A lever on a bicycle shock clicks into two positions: a sprung ball drops into dimples of its spindle. This screw backs the spring.

Depths are from the face of the hole in the aluminium housing:
- Hole: M5 x 0.5 to 5 mm, 4.5 mm plain to a flat step at 5.8 mm, then a 3.2 mm bore down to the spindle.
- Ball: 3 mm, its centre 6.5 mm deep at rest; it lifts 0.7 mm toward the screw.
- Spring: 3 mm outside, 4.6 mm long as fitted, from 5.5 mm deep up to 0.9 mm. It gives about 16 N at rest and 27 N with the ball lifted.
- The spring's length must come right without adjustment.
- The screw may stand out no more than 0.5 mm.
- Rain and mud; 20,000 a year.

The spring needs nearly the whole depth of the hole, so the screw has to go round it. I make it a hollow cup: a 3.2 mm pocket, 4.9 mm deep, that continues the housing's bore.

Its nose, 4.3 mm across, tightens on the step at 5.8 mm. That puts the pocket's floor at 0.9 mm, so the spring gets its 4.6 mm each time and nobody has to set it. The screw is 5.9 mm long and stands out 0.1 mm.

The fine M5 x 0.5 thread leaves about 0.6 mm of wall round the pocket, where a coarse one would cut deeper. The closed end is 1 mm thick with a 0.5 mm deep screwdriver slot; 27 N asks no more.

It is turned from 303 stainless bar, which suits a wet hole.

The part in CadQuery (millimetres):

```python
"""Detent screw: origin in its nose, which sits 5.8 mm deep in the hole; X points out of the hole."""

import cadquery as cq

DETENT_THREAD = (5, 0.5)
DETENT_BORE = 3.2
DETENT_L, DETENT_POCKET, DETENT_SLOT = 5.9, 4.9, (0.8, 0.5)
DETENT_SCREW = [(0, 4.3), (0.9, 4.3), (1.25, DETENT_THREAD[0]), (DETENT_L - 0.3, DETENT_THREAD[0]), (DETENT_L, 4.4)]


def turn(corners):
    """Revolves corners (x, diameter) about X."""
    profile = cq.Workplane("XY").polyline([(x, d / 2) for x, d in corners]).close()
    return profile.revolve(360, (0, 0, 0), (1, 0, 0))


bore = cq.Workplane("YZ").circle(DETENT_BORE / 2).extrude(DETENT_POCKET)
slot = cq.Workplane("XY", origin=(DETENT_L, 0, 0)).box(2 * DETENT_SLOT[1], 10, DETENT_SLOT[0])

screw = turn([(0, 0), *DETENT_SCREW, (DETENT_L, 0)]).cut(bore).cut(slot)

result = screw
```
